This small slider locks the cutting height of a robotic mower. A hand lever's cam pushes it, and it presses a rubber pad against the round cup that carries the blade's motor.

Measure from the cup's axis along the push. The cam is a stainless disc, 2.5 mm thick and 15 mm in radius. Its near edge is 47.0 mm from the axis when shut and 48.7 when open. The pad is 14 mm wide and 5 high, and its back is a cylinder of 39 mm radius about the cup's axis. It is to be bonded on. The slider runs in a moulded plastic tunnel that widens outward by 0.5° a side: it is 18.4 mm wide and 5.5 high at 38 mm from the axis, and 18.6 and 5.7 at 47 mm.

Shut, the cam pushes with about 100 N, and stays shut for months in damp grass. It is worked perhaps ten times a season, never oiled. We build 12,000 mowers a year with one each.

The cam touches along only 2.5 mm, so 100 N is 40 N per millimetre, standing for months. A plastic slider would creep there and the clamp would slacken. Stainless on stainless could gall without oil. Bronze does neither.

The shape has one constant outline through its height, which suits pressing from powder: no machining, and 12,000 a year pays for the punches.

It is 18 mm wide and 5.2 high, so in the tunnel it has 0.4 and 0.3 mm of play at its front, 0.6 and 0.5 at its back, and can't twist far. The back is flat at 47.0 mm from the axis, where the shut cam ends its stroke. The front is hollowed to the pad's 39 mm radius, so the bond is even and the pad bears across its whole width. That leaves 8 mm of bronze on the centre line. The outline's corners are rounded by 0.6 mm, which spares the punches and the tunnel.

The part in build123d (millimetres):

```python
"""Clamp shoe. The lever's eccentric pushes it, with its pad, against the cup."""

import math
from build123d import *

CUP_D = 70
LEVER_REACH = 64
LEVER_R = 15
LEVER_THROW = 2
LEVER_PAST = 10
SHOE_W = 18
SHOE_T = 5.2
SHOE_R = 39


def polar(radius, angle, centre=(0, 0)):
    return centre[0] + radius * math.cos(math.radians(angle)), centre[1] + radius * math.sin(math.radians(angle))


def rectangle(u0, u1, v0, v1, radius=0):
    return [(u0, v0, radius), (u1, v0, radius), (u1, v1, radius), (u0, v1, radius)]


def outline_edges(corners, inset=0.0, z=0.0):
    """Lines and arcs through corners (u, v) or (u, v, radius), moved inward by inset."""
    points = [Vector(c[0], c[1], z) for c in corners]
    sense = math.copysign(1, sum(a.cross(b).Z for a, b in zip(points, points[1:] + points[:1])))
    arcs = []
    for k, point in enumerate(points):
        a, b = (point - points[k - 1]).normalized(), (points[(k + 1) % len(points)] - point).normalized()
        point += Vector(-a.Y - b.Y, a.X + b.X) * (sense * inset / (1 + a.dot(b)))
        if len(corners[k]) < 3 or not corners[k][2]:
            arcs.append((point, None, point))
            continue
        radius = max(corners[k][2] - inset * sense * math.copysign(1, a.cross(b).Z), 0.4)
        half = math.radians(a.get_angle(b)) / 2
        reach, rise = radius * math.tan(half), radius / math.cos(half) - radius
        arcs.append((point - a * reach, point + (b - a).normalized() * rise, point + b * reach))
    edges = []
    for (start, middle, end), following in zip(arcs, arcs[1:] + arcs[:1]):
        if middle is not None:
            edges.append(Edge.make_three_point_arc(start, middle, end))
        edges.append(Edge.make_line(end, following[0]))
    return edges


def outline(corners, inset=0.0, z=0.0):
    return Wire(outline_edges(corners, inset, z))


SHOE_BACK = LEVER_REACH - LEVER_R - polar(LEVER_THROW, LEVER_PAST)[0]

with BuildPart() as shoe:
    with BuildSketch():
        add(Face(outline(rectangle(CUP_D / 2, SHOE_BACK, -SHOE_W / 2, SHOE_W / 2))))
        Circle(SHOE_R, mode=Mode.SUBTRACT)
        fillet(vertices(), 0.6)
    extrude(amount=SHOE_T)

result = shoe.part
```
